Three leads come out of a thin metal tube at the motor end of a drone's arm. The tube's edge would saw through their insulation, since the motor shakes it about 42 times a second. I need something in the mouth that holds the leads off the edge and keeps spray and grit out.

The bore is 26 mm. Seen end-on, the leads lie on one line through the centre: a 2.2 mm signal lead 7 mm to one side, and two 3.5 mm power leads 4.5 and 9 mm to the other. The harness arrives finished, and its plugs are far bigger than the leads, so nothing can be threaded over them. It has to come out again by hand when a harness is changed. 900 a year.

Since the plugs are already on, the part must open sideways. I cut two slits, 0.5 mm wide, from the leads' holes to the rim, so it can be put round the harness and then pushed into the tube.

Closed-cell foam suits this: it damps the shake, keeps water out and needs no fastener. The disc is 27.6 mm across, 1.6 mm over the bore, so the tube squeezes it, closes the slits and holds it by friction. It is 8 mm thick, enough to stay square in the bore.

The signal lead has a slit to itself. The two power leads share the other, straight from the inner hole through the outer one to the rim. With a slit each, to opposite sides, about a fifth of the disc would hang on the 1 mm of foam between their holes, and could tear off when the part is opened round the harness or pulled out. With the shared slit, the two halves stay joined by the 8.65 mm of foam between the inner power hole and the signal hole. Only 1 mm of foam separates the two power leads, and the slit runs through it, so their own insulation still does the insulating. A laser cuts holes, slits and rim in one pass, with no tool.

The part in FreeCAD (millimetres):

```python
"""Arm grommet."""

import FreeCAD as App
import Part
from FreeCAD import Vector

WIRES = ((2.2, "grey"), (3.5, "red"), (3.5, "black"))  # screened signal lead, 14 AWG plus and minus
LEADS = [(0, 7), (0, -4.5), (0, -9)]  # their places in the tube, up and across
GROMMET_T, GROMMET_GRIP, GROMMET_SLIT = 8, 1.6, 0.5  # foam, slit from its holes, with one slit for both power leads: it is put round the finished harness and pushed in
LINER_D = 28
LINER_WALL = 1


def grommet_blank(bore):
    """It shuts a tube's mouth, and holds the three leads off its edge. Drawn at its free size: the tube squeezes it, and shuts its slits."""
    blank = Part.makeCylinder((bore + GROMMET_GRIP) / 2, GROMMET_T)
    blank.rotate(Vector(0, 0, 0), Vector(0, 0, 1), 90)  # its seam falls in the upper slit
    for (x, y), (d, _), slit in zip(LEADS, WIRES, (90, 270, 270)):
        hole = Part.makeCylinder(d / 2, GROMMET_T)
        cut = Part.makeBox(bore, GROMMET_SLIT, GROMMET_T, Vector(0, -GROMMET_SLIT / 2, 0))
        lead = hole.fuse(cut).removeSplitter()
        lead.rotate(Vector(0, 0, 0), Vector(0, 0, 1), slit)
        lead.translate(Vector(x, y, 0))
        blank = blank.cut(lead)
    return blank.removeSplitter()


result = grommet_blank(LINER_D - 2 * LINER_WALL)
Part.show(result)
```
